One rod is both the lever and the lock bolt of a hand valve. Distances run along it from the stem's axis, positive towards the knob.

- Hub: a 10 mm guide from 6.7 to 12.9 mm. A 16 mm bore is open on the negative side and ends in a stop at -2.3 mm.
- Fixed bracket: a wall from radius 13 to 16 mm on the negative side, with 7 mm lock holes. At rest the rod must be pushed against its bore by a spring of 10.8 mm inside and 13.2 mm outside diameter, 14 mm long, its far end at 6.7 mm.
- A 5 mm pull must free the lock.
- Knob: 30 mm ball with an M8 thread 15 mm deep, starting 11 mm from its centre. Pulled, it may reach 145 mm.
- The stem can need 9 N m; the hand should give at most 100 N. Shoves at the knob reach 16 N m about the stem.
- 2,000 a year.

At 100 N, 9 N m needs 90 mm of lever. I put the knob's centre at 108 mm, which brings the force down to 83 N and the pulled knob's top to 128 mm.

The shaft is 9.9 mm. With the rod pulled, a 16 N m shove is 141 N at the knob. It acts 100 mm outside the hub and bends the shaft to 149 MPa, against 205 for annealed 304. An 8 mm shaft would yield.

A 15.9 mm collar is turned in one piece with the shaft. It takes the spring, stops the pull and keeps the rod in the hub. Its front is domed to 13 mm radius to lie in the bracket's bore. The 6.6 mm tip just passes through the wall, and a 5 mm pull brings it 1.7 mm clear. Its end is rounded so that it finds the hole.

The M8 stud has a relief groove, so the knob seats on the shoulder. All of it is round, so it is turned from bar.

The model, in CadQuery:

```python
"""Pull rod. Z runs towards the knob from the collar's front edge, which at rest lies at COLLAR_Y from the stem's axis."""

from math import sqrt
import cadquery as cq

SEAM = 0.2
FIT = 0.05
BRACKET_BORE_D = 26
GUIDE_D, COLLAR_BORE_D = 10, 16
ROD_D, COLLAR_D, COLLAR_T = GUIDE_D - 2 * FIT, COLLAR_BORE_D - 2 * FIT, 3
TIP_D, TIP_L, TIP_FILLET = 6.6, 6, 1.2
ROD_L = 107.5
STUD_D = 8
STUD_L = 13
STUD_CHAMFER = 0.9
RELIEF_D, RELIEF_W = 6.3, 2.5
COLLAR_Y = -sqrt(BRACKET_BORE_D**2 - COLLAR_D**2) / 2  # at rest its domed front lies in the bracket's bore


def dome(d):
    """Point of the collar's domed front at diameter d."""
    return d / 2, -COLLAR_Y - sqrt(BRACKET_BORE_D**2 - d**2) / 2


result = (
    cq.Workplane("XZ")
    .moveTo(0, -TIP_L)
    .lineTo(TIP_D / 2 - TIP_FILLET, -TIP_L)
    .tangentArcPoint((TIP_D / 2, -TIP_L + TIP_FILLET), relative=False)
    .lineTo(*dome(TIP_D))
    .threePointArc(dome((TIP_D + COLLAR_D) / 2), (COLLAR_D / 2, 0))  # domed front of the collar
    .lineTo(COLLAR_D / 2, COLLAR_T - SEAM)
    .lineTo(COLLAR_D / 2 - SEAM, COLLAR_T)
    .lineTo(ROD_D / 2, COLLAR_T)
    .lineTo(ROD_D / 2, ROD_L - SEAM)
    .lineTo(ROD_D / 2 - SEAM, ROD_L)
    .lineTo(RELIEF_D / 2, ROD_L)
    .lineTo(RELIEF_D / 2, ROD_L + RELIEF_W)
    .lineTo(STUD_D / 2, ROD_L + RELIEF_W)
    .lineTo(STUD_D / 2, ROD_L + STUD_L - STUD_CHAMFER)
    .lineTo(STUD_D / 2 - STUD_CHAMFER, ROD_L + STUD_L)
    .lineTo(0, ROD_L + STUD_L)
    .close()
    .revolve(360, (0, 0, 0), (0, 1, 0))
)
```
